- Joins a robot's housing to the vacuum flange above it, and holds the arm shaft's bearings and magnetic-fluid seal.
- Heights are from the housing's top face.
- Housing: 94 mm bore, four M4 threads on 111 mm, and a 4 mm dowel on that circle, 3 mm proud.
- Flange: underside at 72, bore 96 mm, eight M6 threads on 134 mm. The joint must be vacuum-tight. Window clamps begin at radius 89 mm.
- Bearings: 60 x 78 x 10 from 71 up, 55 x 80 x 13 from 9 down. A spring presses both outer rings toward each other.
- Seal: 74 mm across, 33.24 high, with two O-rings. It goes in from below; air pushes it up with 175 N. Its top lies at 57, and a 14.3 mm spacer nearly fills the room down to the lower bearing.
- The seal runs 0.07 mm from the shaft.
- A 90 mm shaft head turns at 84.
- Loads: 68 N m about the axis; up to 50 kg hanging; 30 N at 517 mm reach.
- Above the seal: 1e-6 mbar, traces of etch gas, up to 80 °C.
- 150 a year.

With only 0.07 mm between seal and shaft, both bearings and the seal must share one axis. So one piece holds all three, and their bores are ground in one holding.

- **Stepped bore.** From the 71.5 mm lip it widens both ways: to 78 mm for the upper bearing, put in from above, and to 74 and 80 mm for the seal and lower bearing, from below. Each outer ring has its own shoulder, so no bearing load passes through the seal.
- **15° cone, from 76 to 74 mm.** It squeezes the seal's O-rings gently as they enter.
- **304.** It is hardly magnetic, so it doesn't short the seal's magnets, and it resists etch gas.
- **150 mm rim, 10 mm thick.** It has room for an O-ring groove inside the M6 screws.
- **126 mm foot, 5 mm thick, with a dowel slot.** The dowel can take the full torque: 68/0.0555 = 1.2 kN, or 102 MPa on its 4 x 3 mm side.
- **Top at 82 mm.** It stays 2 mm under the turning head.

Turned from hollow bar, drilled, milled for the dowel slot, ground and polished.

CAD program (build123d, mm):

```python
"""Neck. The seal housing; its foot ring stands on z = 0."""

import math
from collections import namedtuple
from build123d import *

CLEAR = {2.5: 2.9, 3: 3.4, 4: 4.5, 5: 5.5, 6: 6.6, 8: 9}
FIT = 0.03
SLIP = 0.1  # round a spacer, or a spigot that only guides
LEAD = 0.5  # lead-in chamfer
EDGE = 0.4
DOWEL = 4
DOWEL_SLOT = 0.6
PRESS = 0.02  # the slot is so much wider than its dowel
RUN_OUT_W, RUN_OUT_DEPTH = 1.5, 0.3  # for the grinding wheel, where a bearing's seat meets its shoulder
BODY_H = 430
NECK_D, FOOT_D, FOOT_T, FOOT_PCD, FOOT_ANGLE = 96, 126, 5, 111, -18
FLANGE_Z = 502
NECK_RING = (106, 3)
RING_GROOVE_DEPTH, RING_GROOVE_W = 0.75, 1.35  # in cords
NECK_RIM_D, NECK_RIM_T, NECK_PCD, NECK_SPIGOT_D = 150, 10, 134, 94
NECK_BOTTOM, NECK_TOP = 418, 512
FOOT_DOWEL_RISE = 3  # a dowel under the foot ring takes the drives' torque, and clocks an exchanged neck
Bearing = namedtuple("Bearing", "bore od width shoulder lip")  # shoulder and lip bear on the inner and the outer ring
NECK_BEARING = Bearing(60, 78, 10, 66, 72.5)
B71911 = Bearing(55, 80, 13, 63, 75)
NECK_BEARING_Z = 501
LOWER_NECK_BEARING_Z = 426
Seal = namedtuple("Seal", "land od lip mouth top ring")  # the air holds it up against a lip of its housing; no bearing load passes through it
OUTER_SEAL = Seal(57, 74, 71.5, 76, 487, 70)
SEAL_LEAD_ANGLE = 15
NECK_SPACER_Z = LOWER_NECK_BEARING_Z + B71911.width
DOWN = (Align.CENTER, Align.CENTER, Align.MAX)


def polar(r, angle, x=0):
    return x + r * math.cos(math.radians(angle)), r * math.sin(math.radians(angle))


def circle_of(pcd, count, start=0, x=0):
    return [polar(pcd / 2, start + 360 * k / count, x) for k in range(count)]


def above(points, z):
    """Places on a face that looks up."""
    return [Pos(x, y, z) for x, y in points]


FOOT_HOLES, FOOT_DOWEL = circle_of(FOOT_PCD, 4, FOOT_ANGLE), [polar(FOOT_PCD / 2, 90)]
NECK_HOLES = circle_of(NECK_PCD, 8)


def section(*corners):
    """The half section of a turned piece, from corners (diameter, z) or (diameter, z, chamfer)."""
    with BuildSketch(Plane.XZ) as half:
        with BuildLine():
            Polyline(*[(d / 2, z) for d, z, *_ in corners], close=True)
        make_face()
        for d, z, *broken in corners:
            if broken:
                chamfer(half.vertices().sort_by_distance((d / 2, z, 0))[0], broken[0])
    return half.sketch


def drill(d, depth):
    Cylinder(d / 2, depth, align=DOWN, mode=Mode.SUBTRACT)


def dowel_slot(d, point):
    with BuildSketch() as slot, Locations(point):
        SlotCenterToCenter(DOWEL_SLOT, d + PRESS, rotation=math.degrees(math.atan2(point[1], point[0])))
    return slot.sketch


def ring_groove(ring, z, x=0, y=0):
    """The plan of a face groove; vacuum draws the O-ring onto its inner wall."""
    bore, cord = ring
    with BuildSketch(Plane.XY.offset(z)) as groove:
        with Locations((x, y)):
            Circle(bore / 2 + RING_GROOVE_W * cord)
            Circle(bore / 2, mode=Mode.SUBTRACT)
    return groove.sketch


def run_out(d, shoulder, inside=False, over=False):
    """The corners of the groove in which a ground diameter ends under its shoulder, or over it: up a shaft, or down a bore."""
    way, side = -1 if inside else 1, 1 if over else -1
    floor, end = d - 2 * way * RUN_OUT_DEPTH, shoulder + side * RUN_OUT_W
    return [(d, end), (floor, end), (floor, shoulder)][::-way * side]


def stepped_bore(top, upper, upper_z, seal, lower, spacer_z, bottom, zero):
    """The corners down a seal's housing: the upper bearing goes in from above, the seal and the lower bearing from below."""
    cone = (seal.mouth - seal.od) / 2 / math.tan(math.radians(SEAL_LEAD_ANGLE))
    corners = [(upper.od, top, LEAD), *run_out(upper.od, upper_z, inside=True, over=True), (seal.lip, upper_z), (seal.lip, seal.top), *run_out(seal.od, seal.top, inside=True),
               (seal.od, spacer_z + cone), (seal.mouth, spacer_z), *run_out(lower.od, spacer_z, inside=True), (lower.od, bottom, 1)]
    return [(d, z - zero, *broken) for d, z, *broken in corners]


low, seat, top = NECK_BOTTOM - BODY_H, FLANGE_Z - BODY_H, NECK_TOP - BODY_H
bore = stepped_bore(NECK_TOP, NECK_BEARING, NECK_BEARING_Z, OUTER_SEAL, B71911, NECK_SPACER_Z, NECK_BOTTOM, BODY_H)
with BuildPart() as neck:
    revolve(section((NECK_SPIGOT_D - FIT, low, LEAD), (NECK_SPIGOT_D - FIT, 0), (FOOT_D, 0, EDGE), (FOOT_D, FOOT_T, LEAD),
                    (NECK_D, FOOT_T), (NECK_D, seat - NECK_RIM_T), (NECK_RIM_D, seat - NECK_RIM_T, LEAD), (NECK_RIM_D, seat, EDGE), (NECK_D - SLIP, seat),
                    (NECK_D - SLIP, top, 1), *bore))
    extrude(ring_groove(NECK_RING, seat), -RING_GROOVE_DEPTH * NECK_RING[1], mode=Mode.SUBTRACT)
    with Locations(above(FOOT_HOLES, FOOT_T)):
        drill(CLEAR[4], FOOT_T)
    extrude(dowel_slot(DOWEL, *FOOT_DOWEL), FOOT_DOWEL_RISE + LEAD, mode=Mode.SUBTRACT)
    with Locations(above(NECK_HOLES, seat)):
        drill(CLEAR[6], NECK_RIM_T)

result = neck.part
```
